A servo rotor turning at up to 3,000 rpm needs a place at each end where its balance can be corrected with putty, and the same piece must keep the magnets from creeping out endwise. It sits on a 36.07 mm shaft seat against the laminated core, which is 64 mm across with ten 9 mm holes on a 24.5 mm radius and carries magnets out to a 36 mm radius; at the front a shaft shoulder 40 mm across stands 3 mm from the core. The rotor must still pass through a 74 mm bore, it warms by about 80 K, and 40,000 pieces are needed a year.

This is a flat ring, so it is blanked from sheet and then bored for its press fit. I choose aluminium 5052 because a steel ring at the magnets' ends would short part of their flux.

The shoulder fixes the thickness at 3 mm. An outside diameter of 68 mm covers the inner 2 mm of the magnets, enough to stop them, and clears the 74 mm bore by 3 mm a side.

Ten 4 mm holes on a 27 mm radius open into the core's 9 mm holes. Putty pressed through spreads behind the ring, where it can't be thrown out.

The 36 mm bore grips the seat by 0.07 mm. Warming by 80 K takes 36 x 11.4e-6 x 80 = 0.03 mm of that, nearly half, so the ring is also glued to the core.

The part in CadQuery (millimetres):

```python
"""Balance ring."""

import cadquery as cq

CORE_BORE = 36
POLES = 10
BALANCE_D, BALANCE_T, BALANCE_HOLE_D, BALANCE_HOLE_R = 68, 3, 4, 27

result = (
    cq.Workplane("XY")
    .circle(BALANCE_D / 2)
    .circle(CORE_BORE / 2)
    .extrude(BALANCE_T)
    .polarArray(BALANCE_HOLE_R, 0, 360, POLES)
    .circle(BALANCE_HOLE_D / 2)  # for balancing putty
    .cutThruAll()
)
```
